Two upright side plates form the frame of a vibratory feeder, which swings against the carrier above it. Please design the block between them. It adds about 0.95 kg to the frame and holds the plates 54 mm apart.

Each plate is 6 mm thick and has two 5.5 mm holes, 40 mm apart and 16 mm above its lower edge, for M5 x 16 screws with 1 mm washers. From the midpoint between the holes you have 50 mm toward the entry, where the magnet is taken out, and 70 mm toward the exit. The carrier limits the height to 35 mm above the plates' lower edge.

At worst the frame swings 0.27 mm each way, 100 times a second. That makes 0.95 kg x 0.00027 m x (628/s)² = 101 N on the block. It works in a dry hall. Yearly need: 400.

Mass in a limited space decides the material. The room is 120 x 54 x 35 mm, or 227 cm³. Aluminium would need 950 / 2.7 = 352 cm³ and does not fit, while steel needs 121 cm³. A block 70 long, 54 wide and 32 high gives that and stays 3 mm under the height limit.

It is sawn from S235 flat bar, and the two ends are milled to 54 mm because they set the distance between the plates. Blackening protects it well enough in a dry hall.

Each end has two M5 threads, 40 mm apart. A screw passes 1 mm of washer and 6 mm of plate and enters 9 mm, so the threads are 11 deep, in holes drilled 12.6 deep to give the tap run-out. The threads lie at half the height and evenly about the middle. The block can therefore be turned end for end or upside down and still fits.

CAD program (OpenSCAD, mm):

```openscad
// Middle weight.

$fn = 96;

PITCH = [[4, 0.7], [5, 0.8], [6, 1]];
TAP_DRILL = [[4, 3.3], [5, 4.2], [6, 5]];
THREAD_DEPTH = 11;  // blind M5 threads
PLATE_SPAN = 54;  // between the side plates
// length and height are the section of the flat bar
WEIGHT_L = 70;
WEIGHT_H = 32;
WEIGHT_PITCH = 40;
MIDDLE_HOLE_H = 16;
eps = 0.01;

function pair(pitch, middle = 0) = [middle - pitch / 2, middle + pitch / 2];

// A place on a side face, with its z pointing away from the centre line.
module on_side(x, y, z) {
    translate([x, y, z])
        rotate([y > 0 ? -90 : 90, 0, 0])
            children();
}

function drill_depth(d, depth) = depth + 2 * lookup(d, PITCH);

module tapped_hole(d, depth) {
    drilled = drill_depth(d, depth);
    translate([0, 0, -depth])
        cylinder(d = d, h = depth + eps);
    translate([0, 0, -drilled])
        cylinder(d = lookup(d, TAP_DRILL), h = drilled);
}

span = PLATE_SPAN;
hole_h = MIDDLE_HOLE_H;

difference() {
    translate([-WEIGHT_L / 2, -span / 2, 0])
        cube([WEIGHT_L, span, WEIGHT_H]);
    for (y = [-span / 2, span / 2], x = pair(WEIGHT_PITCH))
        on_side(x, y, hole_h)
            tapped_hole(5, THREAD_DEPTH);
}
```
